Each arm of a spraying hexacopter folds down at a corner of the frame, between two plates. This part carries the fold pin. Datum: pin axis along y, arm's middle y = 0, x outward, z up.

- Plates at z = -7.5 and 41.5. M3 screws at y = ±21: x = -13, 10 below; 12, 37 above. 2 mm dowels: x = -8, y = ±21 below; x = 25, y = 21 above.
- Latch on top, y = 0: M3 at x = 6, 20; 2 mm pin at x = 13, drilled through latch, plate and block once the latch is set in its slots.
- Arm socket with washers: 35.6 mm wide, pressed against y = 17.8, up to z = 35, swings down 90°. Its stop face is 46 mm from the pin, leaning inward 3.5°.
- Pin: 14 mm head with flats 11.9 mm apart, its underside at y = -22.5, kept from turning but resting on nothing; 10 mm shank to y = -17.8, where its shoulder presses the socket, then 6 mm. Springs seat at y = 24.
- Leads enter from behind, mid-width.
- Thrust 72 N up, 381 mm out.
- Outdoors, spray. 1,440 a year.

The socket needs a fork, and the stop needs a face above the pin, so the block is two cheeks under a 5 mm bridge, milled from 6061 and anodised with threads and seats masked. Thrust gives 72 x 381 mm = 27.4 N m. The nose meets the stop face about 31 mm above the pin, so it takes roughly 880 N straight into the cheeks.

The slot is 36.2 mm wide, 0.6 mm more than the socket with its washers, and 0.8 mm chamfers at its mouth lead them in. The cheeks are 5.6 and 6.2 mm thick, enough for M3 threads at y = ±21. Outline and cross holes are cut from one side, so the 10 mm and 6 mm pin holes lie in line. A 12 mm slot, 2 mm deep, keys the pin's head and leaves 0.5 mm free under it, so that the springs draw the pin's shoulder onto the socket.

The fork is open at the back for the leads. Ten 7 mm holes through each cheek and six of 10 mm in the bridge take out weight. The cost is five set-ups.

The model, in CadQuery:

```python
"""Root block. About the fold pin, whose head lies at -y."""

import math
import cadquery as cq

LEAD_IN = 0.4
DOWEL_D, DOWEL_L = 2, 10  # spring pins that locate the block, the upper plate and the latch
FRAME_T = 1.5
FRAME_GAP = 49
LOWER_Z = 270
FLOOR_Z = LOWER_Z + FRAME_T
ROOF_Z = FLOOR_Z + FRAME_GAP
FOLD_R = 225
FOLD_Z = 279
DIHEDRAL = 3.5
BLOCK_W, BRIDGE_T = 48, 5
BLOCK_HEEL, BLOCK_TOE, BLOCK_BACK, BLOCK_KNEE_Z, BLOCK_CHIN_Z = 206, 241, 223, 288, 305
BLOCK_SCREW_Y, BLOCK_THREAD = 21, 9
BLOCK_TOP_SCREWS, BLOCK_FOOT_SCREWS = (237, 262), (212, 235)
BLOCK_TOP_DOWEL = 250
BLOCK_FOOT_DOWEL = 217
CHEEK_HOLE_D, CHEEK_HOLE_PITCH, CHEEK_HOLE_ROWS = 7, 9.5, [(222, 304, 5), (217, 296, 4), (241, 288, 1)]  # first radius, height, count
BRIDGE_HOLE_D, BRIDGE_HOLE_Y, BRIDGE_HOLE_RS = 10, 11, (231, 244, 257)
SOCKET_W = 34
FLANGE_X = 46
BRAKE_T = 0.8
FORK_PLAY = 0.6
FORK_LEAD_IN = 0.8
BRAKE_Y = SOCKET_W / 2 + BRAKE_T
BLOCK_GAP = 2 * BRAKE_Y + FORK_PLAY
PIN_D = 6
PIN_JOURNAL_D = 10
KEY_W = 12
KEY_DEPTH = 2
KEY_END = 4
LATCH_R = 255
LATCH_SCREWS = (-10, -24)
LATCH_PIN_X = -17


def cos(degrees):
    return math.cos(math.radians(degrees))


def tan(degrees):
    return math.tan(math.radians(degrees))


def either(x, y):
    return [(x, -y), (x, y)]


def stop_r(z):
    """Radius of the face on which the socket's flange stops, at height z."""
    return FOLD_R + FLANGE_X / cos(DIHEDRAL) - (z - FOLD_Z) * tan(DIHEDRAL)


BLOCK_SIDE = [(BLOCK_HEEL, FLOOR_Z), (BLOCK_TOE, FLOOR_Z), (stop_r(BLOCK_CHIN_Z), BLOCK_CHIN_Z), (stop_r(ROOF_Z), ROOF_Z), (BLOCK_BACK, ROOF_Z),
              (BLOCK_HEEL, BLOCK_KNEE_Z)]
BLOCK_FOOT_DOWELS, BLOCK_TOP_DOWELS = either(BLOCK_FOOT_DOWEL - FOLD_R, BLOCK_SCREW_Y), [(BLOCK_TOP_DOWEL - FOLD_R, BLOCK_SCREW_Y)]
CHEEK_HOLES = [(r + k * CHEEK_HOLE_PITCH - FOLD_R, z - FOLD_Z) for r, z, count in CHEEK_HOLE_ROWS for k in range(count)]
BRIDGE_HOLES = [spot for r in BRIDGE_HOLE_RS for spot in either(r - FOLD_R, BRIDGE_HOLE_Y)]

foot, top = FLOOR_Z - FOLD_Z, ROOF_Z - FOLD_Z
# middle of the slanted mouth of the fork
mouth_x = (BLOCK_TOE + stop_r(BLOCK_CHIN_Z)) / 2 - FOLD_R
mouth_z = (FLOOR_Z + BLOCK_CHIN_Z) / 2 - FOLD_Z
roof = cq.Workplane("XY", origin=(0, 0, top))

block = (
    cq.Workplane("XZ", origin=(-FOLD_R, 0, -FOLD_Z))
    .polyline(BLOCK_SIDE)
    .close()
    .extrude(BLOCK_W / 2, both=True)
    .cut(
        cq.Workplane("XY", origin=(0, -FORK_PLAY / 2, top - BRIDGE_T))
        .rect(120, BLOCK_GAP)
        .extrude(-FRAME_GAP)
    )
    .edges(
        cq.selectors.BoxSelector(
            (mouth_x - 1, -BLOCK_GAP / 2 - 1, mouth_z - 1),
            (mouth_x + 1, BLOCK_GAP / 2 + 1, mouth_z + 1),
        )
    )
    .chamfer(FORK_LEAD_IN)
)
block = block.cut(cq.Workplane("XZ").circle(PIN_D / 2).extrude(BLOCK_W, both=True))
block = block.cut(cq.Workplane("XZ").pushPoints(CHEEK_HOLES).circle(CHEEK_HOLE_D / 2).extrude(BLOCK_W, both=True))
block = block.copyWorkplane(roof).pushPoints(BRIDGE_HOLES).hole(BRIDGE_HOLE_D, 2 * BRIDGE_T)

# keys the pin's head
block = block.cut(
    cq.Workplane("XZ", origin=(0, -BLOCK_W / 2, foot))
    .slot2D(2 * (KEY_END - foot) + KEY_W, KEY_W, 90)
    .extrude(-KEY_DEPTH)
)
block = (
    block.copyWorkplane(cq.Workplane("XZ", origin=(0, KEY_DEPTH - BLOCK_W / 2, 0)))
    .cskHole(PIN_JOURNAL_D, PIN_JOURNAL_D + 2 * LEAD_IN, 90, BLOCK_W / 4)
)

for radii, dowels, z in ((BLOCK_TOP_SCREWS, BLOCK_TOP_DOWELS, top), (BLOCK_FOOT_SCREWS, BLOCK_FOOT_DOWELS, foot)):
    screws = [spot for r in radii for spot in either(r - FOLD_R, BLOCK_SCREW_Y)]
    level = cq.Workplane("XY", origin=(0, 0, z))
    block = block.cut(level.pushPoints(screws).circle(1.5).extrude(BLOCK_THREAD, both=True))
    level = cq.Workplane("XY", origin=(0, 0, z))
    block = block.cut(level.pushPoints(dowels).circle(DOWEL_D / 2).extrude(DOWEL_L, both=True))

block = block.copyWorkplane(roof).pushPoints([(LATCH_R + x - FOLD_R, 0) for x in LATCH_SCREWS]).hole(3, 2 * BRIDGE_T)
# drilled at assembly, once the latch is set
block = block.copyWorkplane(roof).pushPoints([(LATCH_R + LATCH_PIN_X - FOLD_R, 0)]).hole(DOWEL_D, 2 * BRIDGE_T)

result = block
```
